Hot peroxide vapour, at about 70 °C, arrives in a soft silicone hose of 16 mm bore and 22 mm outside diameter. The hose ends inside a rigid sleeve of 22 mm bore, 0.5 mm short of the sleeve's mouth.

We need the piece that holds and seals the hose there. It is pushed in by hand from outside the machine, and the outlet nozzle is screwed on over it. The nozzle has a 13 mm bore, and a pocket 26.5 mm across in front of the sleeve.

The nozzle must also clamp a moulded wall of uneven thickness. The distance from the sleeve's mouth to the pocket's floor therefore varies from 5.2 to 6.8 mm, and the new piece must never keep the nozzle from tightening on the wall.

Pressure is negligible. Four per machine, 600 a year.

The hose can be gripped from inside, between this piece and the sleeve, without a clip that nobody could reach. The tail is 17.2 mm in diameter, which leaves 2.4 mm for a 3 mm hose wall: a squeeze of 20%. Over its last 4 mm it tapers to 14.8 mm, so it enters the 16 mm hose by hand. It is 18 mm long.

The 13 mm bore matches the nozzle's, so there is no step from one to the other. A little condensate can still collect in two places: behind the tail's end, which stands 1.5 mm in from the hose's bore, and in the gap of up to 1.8 mm between the flange and the pocket's floor.

A flange 25 mm across fits the nozzle's pocket and keeps the piece from sliding into the hose. It is 5 mm thick. Even with the shortest distance, 5.2 mm, it leaves 0.2 mm free, and the nozzle always tightens on the wall first.

PTFE withstands hot peroxide. At 600 a year I turn it from rod, tail first, and part it off behind the flange.

CAD program (FreeCAD, mm):

```python
"""Nozzle liner. Goes into the conduit from outside the head, and clamps it against the stem by a fifth of its wall. The origin is under its flange."""

import FreeCAD as App
import Part
from FreeCAD import Vector

HOSE_BORE = 16
BARB_L = 18
HEAD_WALL = 4.5


def turned(*outline):
    """A body of revolution about z through the (radius, height) points."""
    points = [Vector(r, 0, z) for r, z in outline]
    profile = Part.Face(Part.makePolygon(points + points[:1]))
    return profile.revolve(Vector(0, 0, 0), Vector(0, 0, 1), 360)


STEM_THREAD_L = HEAD_WALL + 15
NOZZLE_BORE = 13
NOZZLE_DEEP = 21
LINER_GAP = 1  # between the liner's flange and the stem, so that the nozzle clamps even the thinnest moulded wall
LINER_R, LINER_FLANGE_R, LINER_FLANGE_T = HOSE_BORE / 2 + 0.6, 12.5, NOZZLE_DEEP + HEAD_WALL - STEM_THREAD_L - LINER_GAP

bore = NOZZLE_BORE / 2

result = turned((bore, -BARB_L), (LINER_R - 1.2, -BARB_L), (LINER_R, 4 - BARB_L), (LINER_R, 0), (LINER_FLANGE_R, 0), (LINER_FLANGE_R, LINER_FLANGE_T), (bore, LINER_FLANGE_T))
Part.show(result)
```
